Please design one retaining ring for the three optics of a laser head: a protective window, a focusing lens and a collimating lens. Each optic is 30 mm across and 5 thick at its edge, and lies in a housing with an M32 x 1 internal thread. The thread starts 1 mm below the optic's upper face. One housing is aluminium, two are brass. The shortest ends 5 mm above the optic.

A clear opening of 27 mm is needed for the beam. The focusing lens bulges 1.3 mm towards the ring, within a 26 mm circle.

The window's ring carries the most: gas at 25 bar pushes the window against it with 1560 N. Rings are taken out for cleaning with a flat two-bladed key, 1.8 mm thick, in clean surroundings. With three per head, that makes 600 a year.

One ring for all three places has to fit the shortest housing and carry the highest load. It is 4 mm high, so it stays 1 mm below the end of the shortest housing.

The 27 mm bore gives the beam its opening and clears the lens's 26 mm bulge by 0.5 mm all round. Outside it, a flat band 1.5 mm wide bears on the glass. Under the window's 1560 N the pressure there is 1560 / (π/4 x (30² - 27²)) = 12 MPa.

I turn it from C360 brass bar, which cuts a clean fine thread and does not gall in the aluminium housing. The outer edge that enters first has a 0.6 mm chamfer to start the thread. A slot 2 mm wide and 1 mm deep across the back takes the key and leaves 3 mm of ring beneath it. Back and slot are milled, and tumbling takes off the burrs that could scratch an optic.

The model, in FreeCAD:

```python
"""Lens ring."""

import FreeCAD as App
import Part
from FreeCAD import Vector

APERTURE = 27
RING_D = 32
RING_H = 4
KEY_SLOT = 2


def sleeve(bore, d, h):
    return Part.makeCylinder(d / 2, h).cut(Part.makeCylinder(bore / 2, h))


ring = sleeve(APERTURE, RING_D, RING_H)
rim = [
    e for e in ring.Edges
    if isinstance(e.Curve, Part.Circle)
    and abs(e.Curve.Radius - RING_D / 2) < 1e-6
    and abs(e.CenterOfMass.z) < 1e-6
]
ring = ring.makeChamfer(0.6, rim)

slot = Part.makeBox(2 * RING_D, KEY_SLOT, 1, Vector(-RING_D, -KEY_SLOT / 2, RING_H - 1))

result = ring.cut(slot)
Part.show(result)
```
